Four AA cells hang upside down in a plastic holder under a small robot, and a hard collision can shake them out. Please design what keeps them in. It comes off each time the cells are changed, with one screw at most.

Datum: floor under the axle, x forward, z up, in mm. The cells lie across the robot, centred at x -14.9, -0.3, 14.3 and 28.9; their lowest line is z 5.7. The holder's front face is at x 37.25. Its upper face, at z 21.5, is free ahead of x 33.5. A circuit board stands ahead of the holder, its rear face at x 42; solder ends reach back from it to x 40.8, but none within 6 mm of y 0. At the rear an M3 thread opens downward at x -32.7, y 0, in a face at z 5.2. The screw head, 2.4 high, must stay clear of the floor.

In a collision the cells can load it with 11 N. The robot is near its weight limit. Quantity: 2,000 a year.

A hook at one end and a screw at the other make this a one-screw job. The front leg rises 0.6 mm ahead of the holder and its hook reaches 2.4 mm over the holder's upper face. To unhook, the strap slides 2.4 mm forward, which leaves 0.75 mm to the circuit board.

The belly lies at z 5.2, 0.5 mm under the cells, so they can't drop but don't rub in normal running. With 1 mm sheet the screw head ends 1.8 mm above the floor.

Under the cells the strap is 24 mm wide; towards hook and screw it narrows to 10. Taking all 11 N at the middle of a 70 mm span, the stress is 11 x 70 / 4 / 4 = 48 MPa, low for 5052-H32. In this alloy it weighs about 4.6 g, against 13.4 g in steel.

It is laser-cut and bent at 1 mm inside radius. The 3.6 mm screw hole gives play for hooking it on.

CAD program (OpenSCAD, mm):

```openscad
// Cell strap.

$fn = 96;
eps = 0.01;

FLOOR_Z = 21.5;
TAB_END = 4.5;
CELL_D = 14.3;
CELL_PITCH = 14.6;
HOLDER_WALL = 1;
HOLDER_FLOOR = 1.3;
TROUGH_R = 7.35;
CELL_Z = HOLDER_FLOOR + TROUGH_R;
LOWER_X = 7;
BELLY_T = 1;
BELLY_R = 1;
BELLY_GAP = 0.5;
BELLY_HOLE = 3.6;
BELLY_CORNER = 2;
BELLY_W = 24;
BELLY_X = [-22, 33];
BELLY_END_W = 10;
BELLY_TOP = FLOOR_Z - CELL_Z - CELL_D / 2 - BELLY_GAP;
BELLY_LEG_X = LOWER_X + 1.5 * CELL_PITCH + TROUGH_R + HOLDER_WALL + 0.6;
BELLY_HOOK_L = 3;
TAIL_SCREW_X = -32.7;
TAIL_END_X = TAIL_SCREW_X - TAB_END;

under = BELLY_TOP - BELLY_T;
front = BELLY_LEG_X + BELLY_T;
top = FLOOR_Z + BELLY_T;
tip = BELLY_LEG_X - BELLY_HOOK_L;

// Points of a quarter arc about c, from angle a to angle b.
function arc(c, r, a, b, n = 24) =
    [for (i = [0:n]) c + r * [cos(a + (b - a) * i / n), sin(a + (b - a) * i / n)]];

// belly, leg and hook
module side_profile() {
    low_bend = [BELLY_LEG_X - BELLY_R, BELLY_TOP + BELLY_R];
    high_bend = [BELLY_LEG_X - BELLY_R, FLOOR_Z - BELLY_R];
    polygon(concat(
        [[TAIL_END_X, under]],
        arc(low_bend, BELLY_R + BELLY_T, -90, 0),
        arc(high_bend, BELLY_R + BELLY_T, 0, 90),
        [[tip, top], [tip, FLOOR_Z]],
        arc(high_bend, BELLY_R, 90, 0),
        arc(low_bend, BELLY_R, 0, -90),
        [[TAIL_END_X, BELLY_TOP]]
    ));
}

// Strap seen from above, rounded at the tail.
module end_plan() {
    hull() {
        for (y = [-1, 1])
            translate([TAIL_END_X + BELLY_CORNER, y * (BELLY_END_W / 2 - BELLY_CORNER)])
                circle(BELLY_CORNER);
        translate([front, -BELLY_END_W / 2])
            square([1, BELLY_END_W]);
    }
}

module rounded_rectangle(size, r) {
    offset(r)
        square([size.x - 2 * r, size.y - 2 * r], center = true);
}

difference() {
    union() {
        intersection() {
            rotate([90, 0, 0])
                linear_extrude(BELLY_END_W + 2, center = true)
                    side_profile();
            translate([0, 0, under - 1])
                linear_extrude(top - under + 2)
                    end_plan();
        }
        // wider under the cells
        translate([(BELLY_X[0] + BELLY_X[1]) / 2, 0, under])
            linear_extrude(BELLY_T)
                rounded_rectangle([BELLY_X[1] - BELLY_X[0], BELLY_W], BELLY_CORNER);
    }
    translate([TAIL_SCREW_X, 0, under - eps])
        cylinder(d = BELLY_HOLE, h = BELLY_T + 2 * eps);
}
```
